- Removable left side of a benchtop chiller, which also holds one of its two lifting grips.
- Sizes run outward from the cabinet's left seam, back from its front and up from the bench.
- Top seam: 508 mm up. Outer face: 40 mm out.
- Base: upper face 7.9 mm up, edge 30 mm out. M4 screws rise 21 mm out, at 55, 200 and 345 mm back.
- Rear panel: inner face 384 mm back. M4 screws enter 30 mm out, at 24, 258 and 492 mm up.
- A front strip with 8 mm outer corners closes the end, 11.2 mm back.
- Snap-in grip: cut-out 100 mm long, 32 mm high, centred 192 mm back and 312 mm up. It hooks behind panels up to 1.5 mm thick.
- Pipes and deck inside reach 33.2 mm out.
- Lifting: half of an estimated 26 kg, 128 N.
- Earth: at most 0.1 ohm, by an M4 stud near the rear, 440 mm up.
- Yearly need: 1,500.

One sheet forms roof, wall and foot, so the only joints are at the seam, the ends and the base. It is 1.21 mm DC01 steel, laser cut, bent and powder coated. With 0.07 mm of coat on each face it is 1.35 mm thick, which the grip's hooks accept.

The two long bends have an 8 mm outside radius, to match the front strip. The foot reaches 30 mm inward and so laps 20 mm onto the base, with holes for three pressed-in M4 nuts. An 18 mm rear flange takes three more. All these screws enter from below or behind, so none shows on the side.

The flange stops 2 mm short of the large bends at both ends, so it can be folded without meeting them. It also has a 4 mm hole for the earth stud. Round it the inner face is masked in coating, so that the stud's toothed washer seats on bare steel.

In a lift, the grip bears on the upper edge of its cut-out: 128 / (100 × 1.21) = 1.1 MPa.

CAD program (CadQuery, mm):

```python
"""Left panel. The seam is at x = -215 and outward is -X; y = 0 is the cabinet's front and z = 0 the bench."""

import cadquery as cq

SHEET, PLATE = 1.21, 1.9
WIDTH = 215
DEPTH = 384
TOP = 508
FOOT_H = 6
BOTTOM = FOOT_H + PLATE
SIDE_X, SIDE_R, SETBACK = -255, 8, 10
NUT_HOLE = 5.4
GRIP_CUT = (100, 32)
GRIP_Z = (312, 452)
EARTH_HOLE, EARTH_Z = 4, 440
SIDE_SCREW_Y, REAR_SCREW_Z = (55, 200, 345), (24, 258, 492)

low, high = BOTTOM + SIDE_R, TOP - SIDE_R
inner_r = SIDE_R - SHEET
bend_r = 2 * SHEET

# Side wall with its top and bottom flanges
panel = (
    cq.Workplane("XZ", origin=(0, DEPTH, 0))
    .moveTo(-WIDTH, TOP)
    .lineTo(SIDE_X + SIDE_R, TOP)
    .tangentArcPoint((-SIDE_R, -SIDE_R))
    .lineTo(SIDE_X, low)
    .tangentArcPoint((SIDE_R, -SIDE_R))
    .lineTo(SIDE_X + 30, BOTTOM)
    .lineTo(SIDE_X + 30, BOTTOM + SHEET)
    .lineTo(SIDE_X + SIDE_R, BOTTOM + SHEET)
    .tangentArcPoint((-inner_r, inner_r))
    .lineTo(SIDE_X + SHEET, high)
    .tangentArcPoint((inner_r, inner_r))
    .lineTo(-WIDTH, TOP - SHEET)
    .close()
    .extrude(DEPTH - SETBACK - SHEET)
)

# Rear flange, bent in from the side wall between two reliefs
relief = cq.Workplane("XY").box(SHEET, 3.5, high - low - 1, centered=False).translate((SIDE_X, DEPTH - 3.5, low + 0.5))
rear_flange = (
    cq.Workplane("XY", origin=(0, 0, low + 2))
    .moveTo(SIDE_X + 18, DEPTH)
    .lineTo(SIDE_X + bend_r, DEPTH)
    .tangentArcPoint((-bend_r, -bend_r))
    .lineTo(SIDE_X, DEPTH - 10)
    .lineTo(SIDE_X + SHEET, DEPTH - 10)
    .lineTo(SIDE_X + SHEET, DEPTH - bend_r)
    .tangentArcPoint((bend_r - SHEET, bend_r - SHEET))
    .lineTo(SIDE_X + 18, DEPTH - SHEET)
    .close()
    .extrude(high - low - 4)
)
panel = panel.cut(relief).union(rear_flange)

# Nut holes in the bottom and rear flanges
side_holes = (
    cq.Workplane("XY", origin=(0, 0, BOTTOM))
    .pushPoints([(SIDE_X + 19, y) for y in SIDE_SCREW_Y])
    .circle(NUT_HOLE / 2)
    .extrude(2 * SHEET)
)
rear_holes = (
    cq.Workplane("XZ", origin=(0, DEPTH, 0))
    .pushPoints([(SIDE_X + 10, z) for z in REAR_SCREW_Z])
    .circle(NUT_HOLE / 2)
    .extrude(2 * SHEET)
)

# Earth stud hole
earth_hole = (
    cq.Workplane("XZ", origin=(0, DEPTH, 0))
    .center(SIDE_X + 10, EARTH_Z)
    .circle(EARTH_HOLE / 2)
    .extrude(2 * SHEET)
)

# Grip opening
grip = cq.Workplane("XY").box(4 * SHEET, *GRIP_CUT).translate((SIDE_X, DEPTH / 2, GRIP_Z[0]))

result = panel.cut(side_holes).cut(rear_holes).cut(earth_hole).cut(grip)
```
